This part carries a laser head up and down, 100 a year, inside a channel closed in front by a 71 mm cover strip. From the screw's axis at the head plate's mid-height, Y forward, Z up, four guide blocks 20 mm wide have their faces at Y = -9, centres at X = ±23, Z = -11.75 and 28.75, and M3 threads on 15 x 16 mm; the ball nut has a 24 x 46 mm body and above it an M17 x 1 nose, 11 long, for a 5 mm ring nut; the head plate lies at Y = 25 with M4 at X = ±42.5, Z = ±17, and a flag takes M3 on the left side at X = -48, Y = 18.5, Z = 1 and 11. The channel's walls stand at X = ±34 to ±36 up to Y = 11, screw heads on its floor reach Y = -16, the strip spans Y = 20 to 23, buffers leave Z = -37 to 54, and a jam puts 2.14 kN on the nozzle, 83 mm ahead of the axis.

The load sits outside the cover and the guides inside, so the slider has to reach around the strip. A solid core runs in the channel, thin wings pass between wall and strip, and two ears come forward to the head plate. I mill it in one piece from 6061, since a joint there, 67.5 mm behind the nozzle, would have to carry 144 N m in a jam.

The core is 67 mm wide, 0.5 mm clear of each wall. The wings leave 1 mm to the walls and 1 mm to the strip.

The nut enters from below and is drawn against a 6 mm web by its ring nut. Its bore is 24.5 mm, so it can find the screw's line before it is tightened. That bore would break through the back between the guide blocks, so a 20 mm wide keel stands out there. It keeps 2.75 mm of wall in the middle, and 1.2 mm remain at the corners where it meets the block faces.

The core is 70 mm high to carry both pairs of blocks; the ears end 7 mm lower. Block screws go in from the front, in counterbores.

CAD program (CadQuery, mm):

```python
"""Z slider. X (to the right, seen from the front) and Z are the brief's, but Y runs to the rear from a plane 25 mm behind the screw's axis: the brief's Y is -25 - y."""

import cadquery as cq

BOTH = (-1, 1)
PITCH = {3: 0.5, 4: 0.7, 5: 0.8, 6: 1, 8: 1.25, 16: 1.5, 20: 1.5}
CLEAR = {3: 3.4, 4: 4.5, 5: 5.5, 6: 6.6, 8: 9}  # ISO 273 medium
SINK = {3: 6, 4: 8, 5: 9.5, 6: 11, 8: 15}  # counterbores for ISO 4762
BREAK = 0.5  # edge break and lead-in


def pair(half):
    return (-half, half)


def row(pitch, count, middle=0):
    return [middle + pitch * (k - (count - 1) / 2) for k in range(count)]


# miniature rail 9 with long blocks
Z_GUIDE_TOTAL = 10
Z_GUIDE_ALONG = 16
Z_GUIDE_ACROSS = 15
Z_W = 72
Z_DEEP = 45
Z_FLOOR = 6
Z_WALL = 2
Z_WALL_H = 36
Z_AXIS = -25
Z_RAILS = pair(23)
Z_BLOCKS = row(40.5, 2, 8.5)
SLIDER_L = 68
SLIDER_W = 96
EAR_W = 11
EAR_DEEP = 50
SLIDER_GRIP = 22.5
SLIDER_ENDS = (-29, 41)  # the core, which carries the blocks, reaches higher than the ears
SLIDER_KEEL, SLIDER_CORE = 10, Z_W / 2 - Z_WALL - 0.5
SLIDER_SOLE, SLIDER_WING, SLIDER_FACE = -Z_FLOOR - Z_GUIDE_TOTAL, -Z_WALL_H - 1, 1 - Z_DEEP
ADAPTER_SCREWS = [(x, z) for x in pair(42.5) for z in pair(17)]
NUT_D = 24
NUT_NOSE = 17
NUT_WEB = 6
NUT_FLOAT = 0.5
FLAG_Z = 6
FLAG_SCREWS = row(10, 2, FLAG_Z)
FLAG_SCREW_Y = -43.5


def mirrored(half):
    return half + [(-u, v) for u, v in reversed(half)]


sole, wing, face, core = SLIDER_SOLE, SLIDER_WING, SLIDER_FACE, SLIDER_CORE
low, high = SLIDER_ENDS
half = [(SLIDER_KEEL, -SLIDER_KEEL), (SLIDER_KEEL, sole), (core, sole), (core, wing), (SLIDER_W / 2, wing), (SLIDER_W / 2, -EAR_DEEP),
        (SLIDER_W / 2 - EAR_W, -EAR_DEEP), (SLIDER_W / 2 - EAR_W, face)]
block_screws = [(x + dx, z + dz) for z in Z_BLOCKS for x in Z_RAILS
                for dz in row(Z_GUIDE_ALONG, 2) for dx in row(Z_GUIDE_ACROSS, 2)]
flag_screws = [(z, FLAG_SCREW_Y) for z in FLAG_SCREWS]

slider = (
    cq.Workplane("XY", origin=(0, 0, low))
    .polyline(mirrored(half))
    .close()
    .extrude(high - low)
)

# the ears end below the core
slider = slider.cut(
    cq.Workplane("XY", origin=(0, 0, SLIDER_L / 2))
    .pushPoints([(side * SLIDER_W / 2, -EAR_DEEP / 2) for side in BOTH])
    .rect(2 * EAR_W, EAR_DEEP)
    .extrude(high - SLIDER_L / 2)
)

# the nut finds the screw's line before it is tightened
slider = (
    slider.copyWorkplane(cq.Workplane("YX", origin=(0, Z_AXIS, low)))
    .pushPoints([(0, 0)])
    .cboreHole(NUT_NOSE + NUT_FLOAT, NUT_D + NUT_FLOAT, high - low - NUT_WEB)
    .faces("<Z")
    .edges("%CIRCLE")
    .chamfer(BREAK)
)

# Clearance holes, counterbored so that SLIDER_GRIP stays under the head
slider = (
    slider.copyWorkplane(cq.Workplane("XZ", origin=(0, face, 0)))
    .pushPoints(block_screws)
    .cboreHole(CLEAR[3], SINK[3], sole - face - SLIDER_GRIP)
)

# Threads at the major diameter; a blind one is drilled three pitches deeper.
slider = (
    slider.copyWorkplane(cq.Workplane("XZ", origin=(0, -EAR_DEEP, 0)))
    .pushPoints(ADAPTER_SCREWS)
    .hole(4)
    .copyWorkplane(cq.Workplane("ZY", origin=(-SLIDER_W / 2, 0, 0)))
    .pushPoints(flag_screws)
    .hole(3, 7.5)
    .pushPoints(flag_screws)
    .hole(3 - PITCH[3], 7.5 + 3 * PITCH[3])
)

result = slider
```
